Please design the front housing of a flange-mounted gear motor, 6,000 a year. Datum: mounting face and output axis, rearward positive, seen from the rear.

- Machine: pilot 150 h8, 4 high; four M10 socket screws on 18 mm washers, on a 185 circle at 45°.
- Output: seal 40 x 7 from −6 to +1; bearing 52 x 15 from +3. The sprocket's hub ends at −9.
- Countershaft: bearing 32 x 10 from +8, 17.31 left and 43.25 down.
- Motor axis: 19 down. Round it a bracket enters a 135 bore between +71 and the mouth at +93. Four M6 screws (7.5° and every 90°) and two 6 mm dowels (32.5°, 167.5°) hold it, all at radius 61.
- Gears 50 across turn on both bearing axes from +19 to +37, and one 47 across on the countershaft to +65.

The front bearing pushes with 1.6 kN. Semi-fluid grease inside, splashing water outside.

Flange, barrel, bearing seats and screw bosses in one piece, 6,000 times a year, point to a die casting in A380, with the fits machined afterwards.

The lower mounting screws lie 80.2 mm from the motor axis. Take off 9 mm for the washer and 71.2 mm is left. A barrel of that radius, 142.4 mm across, would leave about 3 mm of wall round the 135 bore, but no gap to the lower washers, so paint or a barrel cast slightly large could hold them off their pads. So the barrel is 141.4 mm across at the flange and tapers from there, which gives the washers 0.5 mm and still leaves 2.4 mm of wall at the mouth.

The flange is 12 mm deep at its rim but cored from behind to 6 mm, and open at the bottom so that water drains. Long bosses for screws and dowels are cored from the front, which avoids thick metal; the cores stop short of the threads, so grease stays in. Five ribs tie the front bearing's hub to these bosses and spread its 1.6 kN. The seal boss is faced at −8.5, half a millimetre behind the hub.

CAD program (CadQuery, mm):

```python
"""Gear case. z runs rearward, with the mounting face at z = 49; x = y = 0 is the motor axis, 19 below the output axis; y is up, and x is to the right seen from the rear."""

import math
import cadquery as cq

AXIS_HEIGHT = 74  # motor axis above the flange's lower edge
OFFSET = 19  # output axis above the motor axis
STOCK = 0.5  # on faces of castings that are machined
LEAD_IN = 0.5  # chamfer at bores and shaft ends
TAP_DRILL = {4: 3.3, 5: 4.2, 6: 5, 8: 6.8, 16: 14.5}
PITCH = {4: 0.7, 5: 0.8, 6: 1, 8: 1.25, 16: 1.5}
CLEAR = {4: 4.5, 5: 5.5, 6: 6.6, 10: 11}


def polar(radius, angle):
    return radius * math.cos(math.radians(angle)), radius * math.sin(math.radians(angle))


def lean(depth, angle):
    return depth * math.tan(math.radians(angle))


PINION = dict(module=1, teeth=14, helix=20, shift=0.2, front=101, width=14)
WHEEL = dict(module=1, teeth=42, helix=-20, shift=-0.2, front=102, width=12)
COUNTER_PINION = dict(module=1.5, teeth=30, helix=-15, shift=0, front=68.5, width=17)
OUTPUT_GEAR = dict(module=1.5, teeth=30, helix=15, shift=0, front=69, width=16)


def pitch_r(gear):
    return gear["module"] * gear["teeth"] / 2 / math.cos(math.radians(gear["helix"]))


FIRST_CENTRES = pitch_r(PINION) + pitch_r(WHEEL)
SECOND_CENTRES = pitch_r(COUNTER_PINION) + pitch_r(OUTPUT_GEAR)
COUNTER_Y = (FIRST_CENTRES**2 + OFFSET**2 - SECOND_CENTRES**2) / (2 * OFFSET)
OUTPUT = (0, OFFSET)
COUNTER = (-math.sqrt(FIRST_CENTRES**2 - COUNTER_Y**2), COUNTER_Y)
B6205 = (25, 52, 15, 33.6)
B6201 = (12, 32, 10, 18.4)
OUTPUT_SEAL = (25, 40, 7)
OUTPUT_SEAL_Z = 43
OUTPUT_FRONT_Z = 52
COUNTER_FRONT_Z = 57
SHAFT_L = 40
BOSS_D, BOSS_EDGE = 56, 2
BOSS_Z = SHAFT_L + STOCK  # faced back behind the shaft's shoulder, so that a hub runs clear of it
PILOT_D, PILOT_Z = 150, 45
FACE_Z, FLANGE_Z, CASE_END = 49, 61, 142
FLANGE_TOP, FLANGE_SIDE_LOW, FLANGE_CORNER, FLANGE_SLOPE = OFFSET + 79, -60, 10, 18
FLANGE_W = 160
MOUNT_PCD, MOUNT_BOLT = 185, 10
CASE_D, CASE_DRAFT = 141.4, 0.55  # at the flange, 0.5 clear of the lower screws' washers; barrel and flange taper for the die
RIB_TOP, RIB_FLAT, RIB_END, RIB_LOW = 85.5, 4, 91, 75.5
RIB_T = 6
WALL_FRONT, WALL_Z, PILOT_BORE, RIM_W, DRAIN_W, BOLT_PAD_D, BOLT_PAD_Z = 50, 55, 143, 3.2, 64, 22, 56.5  # front wall, and the flange's cored back
INNER_RIB_T, INNER_RIB_Z = 3.5, 65
HUB_D, HUB_END, LAND_D, POCKET_HUB_D, POCKET_RELIEF_D = 61, 67, 37, 40, 28
ROOM_D, ROOM_DRAFT, REGISTER_D, JOINT_Z = 133.4, 1.1, 135, 120
BOLT_R, CASE_BOSS_W, BOSS_CORE_D, BOSS_CORE_R, BOSS_CORE_END = 61, 12, 9.6, 61.5, 100
BOLT_ANGLES, DOWEL_ANGLES = [7.5 + 90 * k for k in range(4)], [32.5, 167.5]  # the dowels let the bracket on one way only
BOLT_THREAD = 13.5
DOWEL_D = 6
DOWEL_IN_CASE = 10
DOWEL_PRESS = 0.02
MOUNT_HOLES = [(x, y + OFFSET) for x, y in (polar(MOUNT_PCD / 2, 45 + 90 * k) for k in range(4))]
BOLT_HOLES, DOWEL_HOLES = [polar(BOLT_R, a) for a in BOLT_ANGLES], [polar(BOLT_R, a) for a in DOWEL_ANGLES]


def outline(points, plane=cq.Plane.named("XZ")):
    """A closed face through the points; a third number rounds that corner."""
    corners = [plane.toWorldCoords(tuple(p[:2])) for p in points]
    face = cq.Face.makeFromWires(cq.Wire.makePolygon(corners, close=True))
    for p, corner in zip(points, corners):
        if len(p) > 2:
            nearest = min(face.Vertices(), key=lambda v: (v.Center() - corner).Length)
            face = face.fillet2D(p[2], [nearest])
    return face


def turned(points):
    """The solid of revolution of (radius, z) points."""
    return cq.Workplane("XZ").add(outline(points)).revolve(360, (0, 0, 0), (0, 1, 0))


def at(points, solid):
    """Copies of the solid at the (x, y) points."""
    return cq.Workplane("XY").newObject([solid.val().translate(cq.Vector(x, y, 0)) for x, y in points])


def drafted(d, start, end, angle, edge=0):
    """A boss or core, d across at start, that narrows toward end, where its edge is rounded."""
    tip = (d / 2 - lean(abs(end - start), angle), end)
    return turned([(0, start), (d / 2, start), (*tip, edge) if edge else tip, (0, end)])


def tapered(face, amount, angle, edge=0):
    """The face drawn up or down by amount, with draft: it narrows toward its end, where its edge is rounded."""
    solid = cq.Workplane("XY").add(face).extrude(amount, taper=angle)
    if edge:
        solid = solid.faces(">Z" if amount > 0 else "<Z").edges().fillet(edge)
    return solid


def bored(d, mouth, floor, lead=LEAD_IN):
    """A flat-bottomed bore with a lead-in at its mouth."""
    way = math.copysign(1, floor - mouth)
    return turned([(0, mouth - way), (d / 2 + lead, mouth - way), (d / 2 + lead, mouth), (d / 2, mouth + way * lead), (d / 2, floor), (0, floor)])


def drill_depth(size, thread):
    """Depth of the full diameter under a blind thread."""
    return thread + 1.6 * PITCH[size]


def blind(d, mouth, way, deep, drill, drill_deep):
    """A reamed or tapped hole that ends in the point of its 140 degree drill."""
    r, full = drill / 2, drill_deep
    return turned([(0, mouth), (d / 2, mouth), (d / 2, mouth + way * deep), (r, mouth + way * deep), (r, mouth + way * full), (0, mouth + way * (full + lean(r, 20)))])


def cored(drill, mouth, way, deep):
    """The cast lead of a drilled hole, which keeps its boss from being thick."""
    return drafted(drill - 0.2, mouth, mouth + way * deep, 2)


def tapped(size, mouth, way, thread):
    return blind(size, mouth, way, thread, TAP_DRILL[size], drill_depth(size, thread))


def reamed(d, mouth, way, deep):
    return blind(d, mouth, way, deep, round(d) - 0.2, deep + 1)


def rib(points, thick, root, draft):
    """A rib along x with the (x, z) outline, thick at z = root and thinner away from it."""
    tip = max((p[1] for p in points), key=lambda z: abs(z - root))
    way = math.copysign(1, tip - root)
    low, high = thick / 2 + lean(5, draft), thick / 2 - lean(abs(tip - root) + 1, draft)
    section = outline([(-low, root - 5 * way), (low, root - 5 * way), (high, tip + way), (-high, tip + way)], cq.Plane.named("YZ"))
    blade = cq.Workplane("XZ").add(outline(points)).extrude(thick, both=True)
    return blade.intersect(cq.Workplane("YZ").add(section).extrude(2 * CASE_D, both=True))


def scalloped(d, z, angles, width, blend):
    """The wire of a round room with bosses that stand in from its wall to the bolt circle."""
    r, half = d / 2, width / 2
    along = math.sqrt((r - blend) ** 2 - (half + blend) ** 2)  # where a boss's side meets its blend
    spread = math.degrees(math.asin((half + blend) / (r - blend)))  # from a boss's middle to the end of its blend

    def spot(angle, out, across):
        (x, y), (u, v) = polar(out, angle), polar(across, angle + 90)
        return x + u, y + v

    room = cq.Workplane("XY", origin=(0, 0, z)).moveTo(*spot(angles[0], along, -half))
    for a, following in zip(angles, angles[1:] + angles[:1]):
        room = (
            room.lineTo(*spot(a, BOLT_R, -half))
            .tangentArcPoint(spot(a, BOLT_R, half), relative=False)
            .lineTo(*spot(a, along, half))
            .tangentArcPoint(polar(r, a + spread), relative=False)
            .tangentArcPoint(polar(r, following - spread), relative=False)
            .tangentArcPoint(spot(following, along, -half), relative=False)
        )
    return room.close().val()


def gear_case_casting():
    half, low = FLANGE_W / 2, FLANGE_W / 2 - (AXIS_HEIGHT + FLANGE_SIDE_LOW) / lean(1, FLANGE_SLOPE)
    r, raw_face, raw_joint, land, bosses = CASE_D / 2, FACE_Z - STOCK, JOINT_Z + STOCK, OUTPUT_SEAL_Z + OUTPUT_SEAL[2] - STOCK, BOLT_ANGLES + DOWEL_ANGLES
    flange = outline([(half, FLANGE_TOP, FLANGE_CORNER), (-half, FLANGE_TOP, FLANGE_CORNER), (-half, FLANGE_SIDE_LOW, FLANGE_CORNER), (-low, -AXIS_HEIGHT), (low, -AXIS_HEIGHT),
                      (half, FLANGE_SIDE_LOW, FLANGE_CORNER)], cq.Plane.named("XY", (0, 0, raw_face)))
    case = tapered(flange, FLANGE_Z - raw_face, 1.4)
    # the flange's back is cored out inside a rim, which is open below so that no water stands in it
    inside = flange.outerWire().offset2D(-RIM_W)[0].translate(cq.Vector(0, 0, FLANGE_Z - raw_face))
    case = case.cut(tapered(cq.Face.makeFromWires(inside), WALL_Z - FLANGE_Z, 4, 1.2))
    drain = outline([(x * DRAIN_W / 2, y - AXIS_HEIGHT) for x, y in ((-1, -5), (1, -5), (1, 10), (-1, 10))], cq.Plane.named("XY", (0, 0, FLANGE_Z)))
    case = case.cut(tapered(drain, WALL_Z - FLANGE_Z, 4, 1.2))
    case = case.union(at(MOUNT_HOLES, drafted(BOLT_PAD_D, WALL_Z - 1, BOLT_PAD_Z, 15)))
    case = case.union(drafted(CASE_D, WALL_Z, CASE_END, CASE_DRAFT))
    top_rib = rib([(r - 2, WALL_Z), (RIB_TOP + 0.3, WALL_Z), (RIB_TOP, FLANGE_Z + RIB_FLAT), (RIB_LOW, RIB_END), (r - 2, RIB_END)], RIB_T, WALL_Z, 1)
    case = case.union(top_rib.rotate((0, 0, 0), (0, 0, 1), 90))

    # gear room, with bosses for the bracket's bolts and dowels
    case = case.cut(drafted(ROOM_D + 2 * lean(CASE_END - raw_joint, ROOM_DRAFT), CASE_END, raw_joint, ROOM_DRAFT))
    inset = lean(raw_joint - WALL_Z, ROOM_DRAFT)
    mouth = scalloped(ROOM_D, raw_joint, sorted(bosses), CASE_BOSS_W, 3)
    floor = scalloped(ROOM_D - 2 * inset, WALL_Z, sorted(bosses), CASE_BOSS_W + 2 * inset, 3 - inset)
    room = cq.Workplane(obj=cq.Solid.makeLoft([mouth, floor], True))
    case = case.cut(room.faces("<Z").edges().fillet(1.2))
    for x, y in (p for p in BOLT_HOLES + DOWEL_HOLES if p[1] > -BOLT_R / 2):  # ribs tie the output bearing to the bosses
        far = math.hypot(x, y - OFFSET) - CASE_BOSS_W / 2 + 1
        tie = rib([(HUB_D / 2 - 2, WALL_Z - 1), (far, WALL_Z - 1), (far, INNER_RIB_Z), (HUB_D / 2 - 2, INNER_RIB_Z)], INNER_RIB_T, WALL_Z, 3)
        case = case.union(at([OUTPUT], tie.rotate((0, 0, 0), (0, 0, 1), math.degrees(math.atan2(y - OFFSET, x)))))

    case = case.union(at([OUTPUT], drafted(PILOT_D + 2 * STOCK + 0.2, raw_face, PILOT_Z, 2)))
    case = case.cut(at([OUTPUT], drafted(PILOT_BORE, PILOT_Z, WALL_FRONT, 4, 1)))  # the pilot is a ring
    boss = turned([(0, BOSS_Z - STOCK), (BOSS_D / 2 - 0.15, BOSS_Z - STOCK, BOSS_EDGE + STOCK), (BOSS_D / 2 + 0.1, WALL_FRONT, 0.8), (BOSS_D / 2 + 2, WALL_FRONT), (0, WALL_Z)])
    case = case.union(at([OUTPUT], boss))
    case = case.union(at([OUTPUT], drafted(HUB_D + 0.6, WALL_Z, HUB_END, 1.5, 1)))

    case = case.union(at([COUNTER], drafted(POCKET_HUB_D + 0.6, WALL_Z, HUB_END, 1.5, 1)))
    case = case.cut(at([COUNTER], drafted(B6201[1] - 2 * STOCK + 0.4, HUB_END, COUNTER_FRONT_Z + STOCK, 3)))
    case = case.cut(at([COUNTER], drafted(POCKET_RELIEF_D, COUNTER_FRONT_Z + STOCK, WALL_Z - 1, 6, 1)))

    case = case.cut(at([OUTPUT], drafted(B6205[1] - 2 * STOCK + 0.4, HUB_END, OUTPUT_FRONT_Z + STOCK, 2.5)))
    case = case.cut(at([OUTPUT], drafted(OUTPUT_SEAL[1] - 2 * STOCK + 0.6, BOSS_Z - STOCK, land, 2.5)))
    case = case.cut(at([OUTPUT], drafted(LAND_D, OUTPUT_FRONT_Z + STOCK, land, 5)))

    # the long bosses are cored from the front
    case = case.cut(at([polar(BOSS_CORE_R, a) for a in bosses], drafted(BOSS_CORE_D, raw_face, BOSS_CORE_END, 1.3, 1)))
    case = case.cut(at(BOLT_HOLES, cored(TAP_DRILL[6], raw_joint, -1, BOLT_THREAD + 1.5)))
    case = case.cut(at(DOWEL_HOLES, cored(DOWEL_D - 0.6, raw_joint, -1, DOWEL_IN_CASE + 5)))
    return case.cut(at(MOUNT_HOLES, drafted(CLEAR[MOUNT_BOLT] - 0.6, raw_face, BOLT_PAD_Z, 3)))


case = gear_case_casting()
# mounting face and pilot, 150 h8
facing = turned([(PILOT_D / 2 - LEAD_IN - 1, PILOT_Z - 1), (PILOT_D / 2, PILOT_Z + LEAD_IN), (PILOT_D / 2, FACE_Z), (FLANGE_W, FACE_Z), (FLANGE_W, PILOT_Z - 1)])
case = case.cut(at([OUTPUT], facing))
case = case.cut(cq.Workplane("XY", origin=(*OUTPUT, BOSS_Z)).circle(BOSS_D / 2).extrude(-STOCK))
case = case.cut(at([OUTPUT], bored(OUTPUT_SEAL[1], BOSS_Z, OUTPUT_SEAL_Z + OUTPUT_SEAL[2])))
case = case.cut(at([OUTPUT], bored(B6205[1], HUB_END, OUTPUT_FRONT_Z)))
case = case.cut(at([COUNTER], bored(B6201[1], HUB_END, COUNTER_FRONT_Z)))
case = case.cut(bored(REGISTER_D, CASE_END, JOINT_Z, 0.8))
case = case.cut(cq.Workplane("XY", origin=(0, 0, FACE_Z - 1)).pushPoints(MOUNT_HOLES).circle(CLEAR[MOUNT_BOLT] / 2).extrude(BOLT_PAD_Z - FACE_Z + 1))
case = case.cut(at(BOLT_HOLES, tapped(6, JOINT_Z, -1, BOLT_THREAD)))
case = case.cut(at(DOWEL_HOLES, reamed(DOWEL_D - DOWEL_PRESS, JOINT_Z, -1, DOWEL_IN_CASE + 1)))

result = case
```
